Design the lamination for the stator of a two-phase stepper motor. A 32 mm stack of them carries the coils and faces the rotor.

- Rotor: 25.84 mm across, 50 teeth with tips 2.4° wide, running with a 0.08 mm gap.
- Winding: eight coils round eight poles, four in series per phase, each with 34 turns of wire 0.46 mm over its enamel. The wire is laid in through the slot mouths.
- Four M3 screws run through the stack on a 31 mm square about the axis.
- The end caps are 42 mm square; the stack must not stand out beyond them.
- The end caps centre themselves in the bore.
- Holding torque 0.4 N m, with little detent when unpowered.
- 1,280,000 sheets a year.

More than a million sheets a year belong in a progressive die, from 0.5 mm M400-50A. The 26 mm bore is honed once the stack is bonded, since stacked sheets don't line up well enough for a 0.08 mm gap. Honing takes 0.05 mm a side. Sheets punched at 26 mm would end up with a 26.1 mm bore, a 0.13 mm gap and loose end caps, so the die punches the bore at 25.9 mm. The model shows the sheet as punched.

Eight poles 45° apart stand 6.25 rotor pitches from each other, which gives the quarter-pitch shift between the phases. Each pole has six teeth at 6.9° against the rotor's 7.2°. Each tooth is therefore 15 electrical degrees out of step with the next, and over six teeth the fourth harmonic, the main source of detent, cancels.

The pole necks are 3.4 mm wide. Their flux splits two ways, so the yoke needs half of that: it has 2.1 mm behind the flats and as much between slots and screw holes. The diagonal poles lie in front of these holes. Slot mouths of 1.7 mm let the wire in. At 41.4 mm the sheet stays inside the caps.

The model, in FreeCAD:

```python
"""Stator sheet, drawn as punched, with stock in the bore. The sheets are bonded by their varnish; then the stack's bore is honed."""

import math
import FreeCAD as App
import Part
from FreeCAD import Vector

HOLE_SQUARE = 31
M2, M2_5, M3 = 2, 2.5, 3
CLEAR = {M2: 2.4, M2_5: 2.9, M3: 3.2}
SHEET = 0.5
STATOR_WIDTH, STATOR_CORNER, STATOR_ROUND = 41.4, 5.5, 3
BORE_D, HONING_STOCK = 26, 0.05  # the bore as honed, and what honing takes from each side
POLES, POLE_WIDTH, NECK_AT, YOKE_AT = 8, 3.4, 14.6, 18.6  # neck and yoke from the axis
SHOE_TIP, SLOT_ROUND = 1.15, 0.25
POLE_TEETH, POLE_TOOTH_PITCH, POLE_TOOTH_ANGLE = 6, 6.9, 2.9  # degrees
TOOTH_DEPTH, FLANK_ANGLE = 0.6, 0.7  # a flank spreads by this angle about the axis
SHOE_ANGLE = ((POLE_TEETH - 1) * POLE_TOOTH_PITCH + POLE_TOOTH_ANGLE) / 2
TIE_PLACES = [(x * HOLE_SQUARE / 2, y * HOLE_SQUARE / 2) for x in (-1, 1) for y in (-1, 1)]


def polar(radius, angle):
    return (radius * math.cos(math.radians(angle)), radius * math.sin(math.radians(angle)))


def turned(point, angle):
    x, y = polar(1, angle)
    return (point[0] * x - point[1] * y, point[0] * y + point[1] * x)


def rise(length, angle):
    return length * math.tan(math.radians(angle))


def rounded(corners, radius, beyond=0):
    """A prism as thick as the sheet; its corners farther than `beyond` from the axis are rounded."""
    points = [Vector(x, y, 0) for x, y in corners]
    prism = Part.Face(Part.makePolygon(points + points[:1])).extrude(Vector(0, 0, SHEET))
    upright = [e for e in prism.Edges if e.BoundBox.ZLength > SHEET / 2]
    return prism.makeFillet(radius, [e for e in upright if math.hypot(e.CenterOfMass.x, e.CenterOfMass.y) > beyond])


def frame_corners(width, corner):
    """A square with its corners cut off."""
    half = width / 2
    return [turned(p, 90 * k) for k in range(4) for p in ((half, half - corner), (half - corner, half))]


def octagon_corners(apothem):
    return [turned((apothem, rise(apothem, 22.5)), 45 * k) for k in range(POLES)]


def slot_corners(mouth):
    """The winding slot after the first pole, from the radius `mouth` outward; without it, from the backs of the shoes."""
    side = [polar(BORE_D / 2 + SHOE_TIP, SHOE_ANGLE), (NECK_AT, POLE_WIDTH / 2), (YOKE_AT, POLE_WIDTH / 2)]
    side = [polar(mouth, SHOE_ANGLE)] + side if mouth else side
    return side + octagon_corners(YOKE_AT)[:1] + [turned((x, -y), 360 / POLES) for x, y in reversed(side)]


def tooth_corners(radius, depth, middle, width):
    """Root, tip, tip and root of one tooth; depth counts outward."""
    return [polar(radius + depth, middle - width / 2 - FLANK_ANGLE), polar(radius, middle - width / 2),
            polar(radius, middle + width / 2), polar(radius + depth, middle + width / 2 + FLANK_ANGLE)]


def shoe_corners(stock=0):
    """The toothed face of the first pole; stock is what honing takes."""
    middles = [(k - (POLE_TEETH - 1) / 2) * POLE_TOOTH_PITCH for k in range(POLE_TEETH)]
    return [p for middle in middles for p in tooth_corners(BORE_D / 2 - stock, TOOTH_DEPTH + stock, middle, POLE_TOOTH_ANGLE)][1:-1]


pole = shoe_corners(HONING_STOCK) + slot_corners(None)
sheet = rounded(frame_corners(STATOR_WIDTH, STATOR_CORNER), STATOR_ROUND)
sheet = sheet.cut(rounded([turned(p, k * 360 / POLES) for k in range(POLES) for p in pole], SLOT_ROUND, NECK_AT))
for x, y in TIE_PLACES:
    sheet = sheet.cut(Part.makeCylinder(CLEAR[M3] / 2, SHEET, Vector(x, y, 0)))

result = sheet
Part.show(result)
```
